A fender for one rotor of a toy quadcopter that weighs 0.14 kg in flight and drifts into walls and furniture.

- Datum: rotor axis at the shell seam, x outward from the aircraft, z up.
- Blades: tips at radius 67.5 mm, between z 28 and 31.4; nearer the hub they come down to z 20.
- Seat: flat top of the motor carrier at z 4.5. The carrier's edge is rounded and ends at radius 16.5. It offers a pilot for a 1.4 mm screw at radius 14.2 on the x axis, and two posts, 2.4 mm across and 2.6 high, at radius 13 and ±56°.
- Cover the outward side, at least 45° each way. The side toward the body stays open.
- Reach no further than radius 95 and z 50.
- Every gram counts against flight time, and air must pass freely.
- It should give and return, not snap.
- 400,000 a year, changed at home with one screwdriver.

A fender that should give and return points to polypropylene, injection moulded in one piece. The rim is an arc of 104° at the height of the blade tips, 5.8 × 1.7 mm in section and leaning outward. Its inner edge clears the tips by 14 mm.

Three spokes carry it, at 0° and near ±50°. They run low, about 13 mm under the blade tips, and rise steeply toward the rim. They are 2.1 mm wide for most of their length and 2.7 mm thick at the root, which keeps weight and blocked air small. Near the rim they widen and thin out, so that they merge into it.

At the foot, an arc joins three eyes. Two closed ones drop over the carrier's posts and stop the guard turning; the third takes the only screw.

The price of slim spokes is strength. I estimate that a bump above 0.4 m/s bends one into the blade, and this has to be tested.

The part in build123d (millimetres):

```python
"""Guard."""

import math
from build123d import *

DRAFT = 0.7
SMALL_CLEAR = 1.6
POD_R = 16.5
POD_H = 4.5
SPOKE = [(14, 6.1), (22, 4.7), (32, 3.8), (43, 4.5), (54, 7), (64, 11.5), (73, 18.4), (79, 25.4), (83.7, 32.2)]     # radius, height
SPOKE_ANGLE, SPOKE_SHIFT = 50, 1.4
RIM_SECTION, RIM_SLOPE = (5.8, 1.7), 56
EYE_R, SIDE_EYE, EYE_D, EYE_H, EYE_POST, EYE_CAP = 14.2, (13, 56), 4.4, 3.4, 2.4, 0.7


def post(x, y, root, tip, d, draft=DRAFT):
    """A round boss or cored hole along z, d across at its tip and drafted toward its root."""
    high = abs(tip - root)
    return Solid.make_cone(d / 2 + high * math.tan(math.radians(draft)), d / 2, high, Plane((x, y, root), x_dir=(0.8, 0.6, 0), z_dir=(0, 0, tip - root)))


def rod(x, y, z0, z1, d):
    return Solid.make_cylinder(d / 2, abs(z1 - z0), Plane((x, y, min(z0, z1))))


def polar(radius, angle):
    return radius * math.cos(math.radians(angle)), radius * math.sin(math.radians(angle))


EYES = [(EYE_R, 0), polar(*SIDE_EYE), polar(SIDE_EYE[0], -SIDE_EYE[1])]


def spoke(flare):
    """A guard's spoke along +x. It widens into the rim on the sides that flare names (1, -1)."""
    path, sections = Edge.make_spline([Vector(r, 0, z) for r, z in SPOKE]), []
    for t, thick, more in ((0, 2.7, 0), (0.14, 2.7, 0), (0.28, 2.6, 0), (0.42, 2.6, 0), (0.56, 2.5, 0), (0.69, 2.4, 0), (0.8, 2.2, 0), (0.87, 2, 0.05), (0.92, 1.7, 0.6), (0.955, 1.5, 1.9), (0.985, 1.4, 4.4)):
        left, right = (1.05 + more * (side in flare) - 0.3 * (side not in flare and t > 0.95) for side in (1, -1))
        with BuildSketch(Plane(path @ t, x_dir=(0, 1, 0), z_dir=path % t)) as section:
            with Locations(((left - right) / 2, 0)):
                RectangleRounded(left + right, thick, 0.55)
        sections.append(section.sketch.face().outer_wire())
    return Solid.make_loft(sections)


span = SPOKE_ANGLE + math.degrees((SPOKE_SHIFT + 1.35) / SPOKE[-1][0])
spokes = [spoke((1, -1)), *(Rot(0, 0, side * SPOKE_ANGLE) * Pos(0, side * SPOKE_SHIFT) * spoke((-side,)) for side in (1, -1))]
with BuildPart() as part:
    with BuildSketch(Plane.XZ.rotated((0, 0, -span))):
        with Locations(SPOKE[-1]):
            SlotOverall(*RIM_SECTION, rotation=RIM_SLOPE)
    revolve(axis=Axis.Z, revolution_arc=2 * span)
    with BuildSketch():
        with BuildLine():
            outer = CenterArc((0, 0), SPOKE[-1][0] + 2.2, 0.1 - span, 2 * span - 0.2)
            Polyline(outer @ 1, (0, 0), outer @ 0)
        plan = make_face()
        fillet(plan.vertices().filter_by(lambda v: v.X > 1), 3.2)
    extrude(amount=SPOKE[-1][1] + 5, mode=Mode.INTERSECT)
    # The foot: an arc that ties the three eyes
    with BuildSketch(Plane.XY.offset(POD_H)):
        with BuildLine():
            ThreePointArc(polar(EYE_R, SIDE_EYE[1]), (EYE_R + 0.4, 0), polar(EYE_R, -SIDE_EYE[1]))
            offset(amount=0.8)
        make_face()
    extrude(amount=2)
    add([*spokes, *(post(x, y, POD_H, POD_H + EYE_H, EYE_D - 0.2, 2) for x, y in EYES)])
    add([rod(0, 0, 0, POD_H, 2 * POD_R + 1), *(rod(x, y, POD_H, POD_H + EYE_H - EYE_CAP, EYE_POST + 0.12) for x, y in EYES[1:]),
         rod(EYE_R, 0, POD_H, POD_H + EYE_H, SMALL_CLEAR), rod(EYE_R, 0, POD_H + 1.2, POD_H + EYE_H, 2.9)], mode=Mode.SUBTRACT)

result = part.part
```
